This is the shell of a sealed side float, one on each flank of a small twin-hull harbour craft, 60 a year. It is welded to a flat vertical hull wall that is 484 mm long between its corner facets. Measured from the hull's bottom, the sea stands at 155 mm and a hand recess begins at 276, which must stay free. Two flat end plates, raked 20° inward from square, close the float and are welded in. A 4 mm hole in the hull wall behind it vents the float while it is welded, and is plugged after the leak test. Below the waterline it should displace at least 2.5 litres. It may stand out 60 mm at most, because the craft's corner floats reach 75. It lives in sea water and rubs along quays.

2.5 litres over some 460 mm of length asks for about 5,400 mm² of section under water. A fold standing out 45 mm, from 10 to 198 mm above the hull's bottom, gives 6,300 mm² and 2.9 litres.

It is one piece of 2 mm aluminium 5052, laser-cut and folded twice with a 2 mm inside radius. That leaves only the edges against the hull and the two ends to weld. Top and bottom slope 10 mm over the width, so water runs off the top.

The length is 476 mm at the hull, inside the flat wall. The ends are cut back at 20° to follow the end plates, but only over the first 41 mm. There the bends begin, and the outer face is cut square at 446 mm.

The model, in build123d:

```python
"""Ledge. Its z = 0 lies 20 mm below the hull's bottom."""

from math import radians, tan
from build123d import *

HEIGHT = 382
SKIN = 2
LEDGE_OUT, LEDGE_TOP, LEDGE_FALL, LEDGE_HALF, LEDGE_RAKE = 45, 218, 10, 238, 20
LEDGE_BOTTOM = 30


def beside(corners, by):
    """The line that runs beside an open line of corners, to its left."""
    ways = [(Vector(b) - Vector(a)).normalized() for a, b in zip(corners, corners[1:])]
    lefts = [Vector(-w.Y, w.X) for w in [ways[0], *ways, ways[-1]]]
    return [tuple(Vector(p) + (a + b) * (by / (1 + a.dot(b))))[:2] for p, a, b in zip(corners, lefts, lefts[1:])]


def strip(corners, t, r=None):
    """Section of a bent sheet: one face runs through the corners, the metal lies to its left, and each bend has the inner radius r."""
    r, other = r or t, beside(corners, t)
    with BuildSketch() as section:
        Polygon(*corners, *other[::-1], align=None)
        for a, b, c, facing in zip(corners, corners[1:], corners[2:], other[1:]):
            left = (Vector(b) - Vector(a)).cross(Vector(c) - Vector(b)).Z > 0
            for corner, radius in ((facing, r), (b, r + t)) if left else ((b, r), (facing, r + t)):
                fillet(section.vertices().sort_by_distance(Vector(corner))[0], radius)
    return section.sketch


def ledge_line():
    return [(0, LEDGE_BOTTOM), (LEDGE_OUT, LEDGE_BOTTOM + LEDGE_FALL), (LEDGE_OUT, LEDGE_TOP - LEDGE_FALL), (0, LEDGE_TOP)]


flat = LEDGE_OUT - 2 * SKIN  # the rake ends where the bends begin
short = LEDGE_HALF - flat * tan(radians(LEDGE_RAKE))
with BuildPart() as ledge:
    with BuildSketch(Plane.XZ):
        add(strip(ledge_line(), SKIN))
    extrude(amount=LEDGE_HALF, both=True)
    with BuildSketch():
        Polygon((-SKIN, -LEDGE_HALF), (0, -LEDGE_HALF), (flat, -short), (2 * LEDGE_OUT, -short), (2 * LEDGE_OUT, short), (flat, short), (0, LEDGE_HALF), (-SKIN, LEDGE_HALF), align=None)
    extrude(amount=HEIGHT, mode=Mode.INTERSECT)

result = ledge.part
```
